In a live lathe centre, thrust passes from a ball bearing's inner ring into a thrust bearing behind it. This part carries the force across and turns with the shaft.

- Shaft: 20 mm, ground.
- Front neighbour, at 0: ball bearing 20 x 42 x 12. Its inner ring is 27 mm outside; everything beyond that must not be touched.
- Rear neighbour, at 4 mm: shaft washer of a thrust bearing, 20 x 35, with its balls on a 27.5 mm circle. The washer is thin and needs support behind the balls.
- The housing bore around it is at least 38 mm, and oil must get past to the front bearing.
- Force: 4,000 N, at low speed. Top speed 4,000 rpm.
- The washer must run square to the shaft.
- We need 5,000 a year.

The two neighbours want different diameters. In front, the ring must stay within 27 mm; behind, it must reach past the 27.5 mm ball circle. So it is stepped: 26 mm across for the first 1 mm, then 30 mm for the other 3. The step leaves a gap of at least 1 mm to the bearing's balls and cage, and oil can pass through it.

The smaller face carries the load on about 194 mm², so 4,000 N gives 21 MPa. C45 takes that without hardening.

It is turned and parted from bar, tumbled, then ground on both faces, since any wedge between them would tilt the thrust washer. The bore is 20.1 mm, an easy sliding fit on the shaft, with a 0.3 mm chamfer at the front to start it.

The part in CadQuery (millimetres):

```python
"""Inner spacer."""

import cadquery as cq

FRONT_BORE = 20
INNER_SPACER_T = 4
SPACER_STEP = 1
SPACER_PLAY = 0.1
BACKING_D = 30  # backs the thrust washer past the balls' circle
INNER_ABUTMENT = 26  # bears on the front inner ring only
SMALL_EDGE = 0.3


backing = (
    cq.Workplane("XY", origin=(0, 0, SPACER_STEP))
    .circle(BACKING_D / 2)
    .extrude(INNER_SPACER_T - SPACER_STEP)
    .faces("<Z")
    .edges()
    .chamfer(SMALL_EDGE)
)

spacer = (
    cq.Workplane("XY")
    .circle(INNER_ABUTMENT / 2)
    .extrude(SPACER_STEP)
    .union(backing)
    .faces("<Z")
    .workplane()
    .hole(FRONT_BORE + SPACER_PLAY)
    .faces("<Z")
    .edges(cq.selectors.RadiusNthSelector(0))
    .chamfer(SMALL_EDGE)
)

result = spacer
```
